A small indoor robot draws cooling air through slots in its floor, and we need a shield under them that takes scrapes from cable covers and keeps dirt from being thrown straight in. Measured from the ground point midway between the wheels (x right, y forward), the floor's underside is 24 mm up and the slots fill x -9.5 to 65.5, y -98 to -62, with 1,400 mm² open. The floor has M3 clearance holes at x -17 and 73, y -96 and -64, reached from above. A screw head at x 52, y -56.5 must stay reachable from below. Keep at least 15 mm off the ground and don't choke the air. We build 100 a year.

The shield has to cover the slots, leave air a way in and stay 15 mm off the ground. A flat 1.5 mm plate hung 6.5 mm under the floor covers them, and its underside is 16 mm up. The boundary of the slotted field sets the gap: all the air has to cross it, and it is only 2 x (75 + 36) = 222 mm long. There the air finds 222 mm x 6.5 mm = 1,440 mm², slightly more than the slots' 1,400. A 4.5 mm gap would seem enough at the plate's edge, with about 320 mm x 4.5 mm = 1,440 mm², but further in it would leave only 222 mm x 4.5 mm = 1,000 mm², nearly 30% below the slots.

It is laser-cut from 6061-T6, with no bends. Four 4.2 mm holes are drilled for self-clinching standoffs, 8 mm long with the plate's thickness, which set the gap and take screws from inside the robot, so no screw head hangs below to catch. The plate reaches at least 5 mm past the slots, so nothing flies straight up into them. Only an 8 mm wide notch in the front edge, centred on the screw at x 52 to let a key through, comes closer, to 1.5 mm. The outer corners are rounded to 4 mm.

CAD program (build123d, mm):

```python
"""Skid plate. Hangs under the air inlet, to the right of the middle."""

from build123d import *

SIDES = (-1, 1)
UP = (0, 0, 1)
UNDER = (Align.CENTER, Align.CENTER, Align.MAX)
CLINCH_HOLE = 4.2
FLOOR_Z = 24
SKID_T, SKID_GAP = 1.5, 6.5  # the gap passes the slots' air at the edge of their field
SKID_Z = FLOOR_Z - SKID_GAP - SKID_T
SKID_POSTS = [(x, y) for x in (-17, 73) for y in (-96, -64)]
BOARD_FRONT_HOLES = [(s * 52, -56.5) for s in SIDES]


def at(point, way=UP, x=None):
    return Plane(origin=point, x_dir=x, z_dir=way).location


def on_level(points, z, way=UP):
    return [at((x, y, z), way) for x, y in points]


def behind(places, depth):
    """The same axes, entered from the far side of work that is so thick."""
    return [p * Location((0, 0, -depth), (180, 0, 0)) for p in places]


SKID_STANDOFFS = on_level(SKID_POSTS, SKID_Z)


def outline(*corners):
    """A flat face through corners (u, v), or (u, v, radius) for a rounded one."""
    face = Face(Wire.make_polygon([c[:2] for c in corners]))
    for u, v, radius in (c for c in corners if len(c) == 3):
        face = face.fillet_2d(radius, [face.vertices().sort_by_distance((u, v, 0))[0]])
    return face if face.normal_at().Z > 0 else -face


def drill(places, d, depth, skip=0):
    with Locations(*[p * Pos(0, 0, -skip) for p in places]):
        Cylinder(d / 2, depth, align=UNDER, mode=Mode.SUBTRACT)


with BuildPart() as plate:
    with BuildSketch(Plane.XY.offset(SKID_Z)):
        add(outline((-25, -54, 4), (-25, -110, 4), (-19, -120, 4), (22, -120, 4), (32, -103, 4), (80, -103, 4), (80, -54, 4)))
        with Locations((BOARD_FRONT_HOLES[1][0], -54)):  # lets a key reach the floor's screw at x 52
            SlotOverall(13, 8, rotation=90, mode=Mode.SUBTRACT)
    extrude(amount=SKID_T)
    drill(behind(SKID_STANDOFFS, 0), CLINCH_HOLE, SKID_T)

result = plate.part
```
